We need the rear half of a tilting camera head for a small drone, 300,000 a year. Origin on the tilt axis; x lies along it, y is up, and the seam with the front half is the plane z = 0, with the lens toward +z.

The front half is 17.4 x 13.1 mm at the seam, with 1 mm walls. Its side bosses, 8.6 mm across, reach x ±12.6, and your half completes them. It also carries both trunnions, 3 mm across, which cross the seam from x ±11.3 outward. The two halves must line up by themselves for gluing.

A flat flex about 6 mm wide leaves the camera toward the rear, a little above the axis. The camera itself stays ahead of the seam.

The head turns 90°, from level to looking down. With it level, a fixed stop on the body has its nearest edge 6.5 mm behind the axis and 6.2 mm below it.

The fixed stop settles the shape. A square back 6.55 mm deep would swing its lower corner round at 9.3 mm from the axis, into the stop's edge at 9.0 mm. So the back is half a barrel of 6.55 mm radius about the tilt axis, which keeps the same clearance at every angle.

It is an ABS moulding with 1 mm walls, parted at the seam, so the core forms the whole inside. The half bosses at the sides continue those of the front, and 3.1 mm notches clear the trunnions.

Two tongues, 4 mm wide, stand 1.2 mm past the seam at top and bottom. They slip inside the front half's walls with 0.1 mm of play and hold the halves in line up and down while the glue sets. A slot of 6.4 x 1.4 mm, starting 2.2 mm above the axis, lets the flex out; it points along the mould's opening and needs no slide.

Along x these two hold nothing: they end 5.7 mm short of the front's side walls, and the notches let the trunnions slide lengthwise. So there is one more tongue at each side, 1 x 1 mm, from y 3.4 to 4.4 with its outer face at x ±7.6. Rooted in the back's side wall and standing 1.2 mm past the seam, these two leave 0.1 mm of play a side. Behind the seam each runs on as a rib down to the barrel's curved wall, since a shorter root would be an undercut and hold the core.

The model, in CadQuery:

```python
"""Camera back."""

import math
import cadquery as cq

WALL = 1.0
DRAFT = 0.7
PLAY = 0.1  # a side, between mouldings that nest
HEAD_W = 17.4
HEAD_H = 13.1
HEAD_R = 2
HEAD_BOSS_D = 8.6
HEAD_BOSS_X = 12.6
TRUNNION_D = 3


def head_bosses(wall):
    """The round bosses on both sides of the head, as far as they lie on that side of the seam."""
    r, x = HEAD_BOSS_D / 2 - wall, HEAD_BOSS_X - wall
    return (
        cq.Workplane("XY")
        .polyline([(-x, 0), (-x + 0.1, r - 0.4), (-x + 0.5, r), (x - 0.5, r), (x - 0.1, r - 0.4), (x, 0)])
        .close()
        .revolve(180, (0, 0, 0), (-1, 0, 0))
    )


def barrel(wall):
    r, x = HEAD_H / 2 - wall, HEAD_W / 2 - wall
    corner = HEAD_R - wall
    section = (
        cq.Sketch()
        .polygon([(-x, 0), (-x + 0.1, r), (x - 0.1, r), (x, 0), (-x, 0)])
        .vertices(">Y")
        .fillet(corner)
    )
    return cq.Workplane("XY").placeSketch(section).revolve(180, (0, 0, 0), (-1, 0, 0))


FLEX_SLOT = ((-3.2, 3.2), (2.2, 3.6))
SIDE_TONGUE = (3.4, 4.4)  # in y: on the flat of the front's side wall, between its boss and its corner


def tongue_pair(x, y, length, width):
    """Two drafted roots below the seam, length by width at the seam itself."""
    depth = HEAD_H / 2
    spread = 2 * depth * math.tan(math.radians(DRAFT))
    return (
        cq.Workplane("XY", origin=(0, 0, -depth))
        .pushPoints([(x, y), (-x, y)] if x else [(0, y), (0, -y)])
        .rect(length + spread, width + spread)
        .extrude(depth, taper=DRAFT)
    )


def make_camera_back():
    inner, beside = HEAD_H / 2 - WALL - PLAY, HEAD_W / 2 - WALL - PLAY
    side_y = sum(SIDE_TONGUE) / 2
    side_w = SIDE_TONGUE[1] - SIDE_TONGUE[0]

    # they locate it in the front half, up and down and along x
    tongues = (
        tongue_pair(0, inner, 4, 2 * WALL)
        .union(tongue_pair(beside, side_y, 2 * WALL, side_w))
        .intersect(barrel(WALL / 2))
    )
    for side in (1, -1):
        tongues = tongues.union(
            cq.Workplane("XY").center(0, side * (inner - WALL / 2)).rect(4, WALL).extrude(1.2)
        ).union(
            cq.Workplane("XY").center(side * (beside - WALL / 2), side_y).rect(WALL, side_w).extrude(1.2)
        )

    trunnion_holes = cq.Workplane("YZ").circle((TRUNNION_D + PLAY) / 2).extrude(HEAD_BOSS_X + 1, both=True)

    (x0, x1), (y0, y1) = FLEX_SLOT
    flex_slot = (
        cq.Workplane("XY", origin=(0, 0, -HEAD_H))
        .center((x0 + x1) / 2, (y0 + y1) / 2)
        .rect(x1 - x0, y1 - y0)
        .extrude(HEAD_H - 1)
    )

    return (
        barrel(0)
        .union(head_bosses(0))
        .cut(barrel(WALL))
        .cut(head_bosses(WALL))
        .cut(trunnion_holes)
        .cut(flex_slot)
        .union(tongues)
    )


result = make_camera_back()
```
